The rotor core of a servo motor is a stack 115 mm long, and we want one sheet for all of it: 1,380,000 a year. From the axis, the shaft's seat is 34 mm in diameter with a single keyway, 5 wide, its floor at 14.5. Eight rows of magnets, each 39° wide and 4.2 thick, are glued on at 26 radius and need locating sideways. To smooth the torque, the poles of the front and rear halves of the core must stand 3.75° apart.

Peak torque is 56 N m. The axis starts and stops often, so take out any inertia you can without starving the magnets of iron.

One sheet can make both halves if its pattern of poles is turned 1.875° from the key tab. Laying half the stack the other side up turns it 1.875° the other way, which gives the 3.75° step from one die.

The sheet is M400-50A, 0.5 mm thick and 52 mm across. Eight ribs, 2.5 mm wide and 0.8 mm high, stand in the 6° gaps and locate the magnets with about 0.1 mm a side.

Under the middle of a magnet the flux parts to left and right, so iron there does little. Eight 6.8 mm holes sit on that line at 21.5 mm radius. They take out about 0.26 kg, or 1.2 kg cm², and leave 1.1 mm of metal on either side.

The bore has 0.03 mm all round for glue, which sees only 0.27 MPa at 56 N m. The tab, 4.94 mm wide, sets the angle.

CAD program (build123d, mm):

```python
"""Rotor lamination. The poles lie half of the skew round from the tab; the rear half of the core is stacked the other side up."""

from build123d import *

SHEET = 0.5  # with its coating. Every stack is built to height under load, within 0.25, by adding or leaving out sheets: the counts are nominal
GLUE = 0.03
POLES = 8
SKEW = 3.75  # between the halves: a quarter of the torque ripple's period
CORE_D = 52
CORE_SEAT_D = 34
CORE_HOLE_D = 6.8
CORE_HOLE_R = 21.5
CORE_RIB = (2.5, 0.8)  # between the magnets: width, height
CORE_KEY_W = 5
CORE_KEY_DEPTH = 2.5
POLE_ANGLES = [(k + 0.5) * 360 / POLES for k in range(POLES)]

with BuildPart() as lamination:
    with BuildSketch():
        Circle(CORE_D / 2)
        with PolarLocations(CORE_D / 2, POLES, SKEW / 2):
            Rectangle(2 * CORE_RIB[1], CORE_RIB[0])
        with PolarLocations(CORE_HOLE_R, POLES, POLE_ANGLES[0] + SKEW / 2):
            Circle(CORE_HOLE_D / 2, mode=Mode.SUBTRACT)
        Circle(CORE_SEAT_D / 2 + GLUE, mode=Mode.SUBTRACT)
        with Locations((0, CORE_SEAT_D / 2)):  # the tab that runs in the shaft's long keyway
            Rectangle(CORE_KEY_W - 2 * GLUE, 2 * CORE_KEY_DEPTH - 0.6)
    extrude(amount=SHEET)

result = lamination.part
```
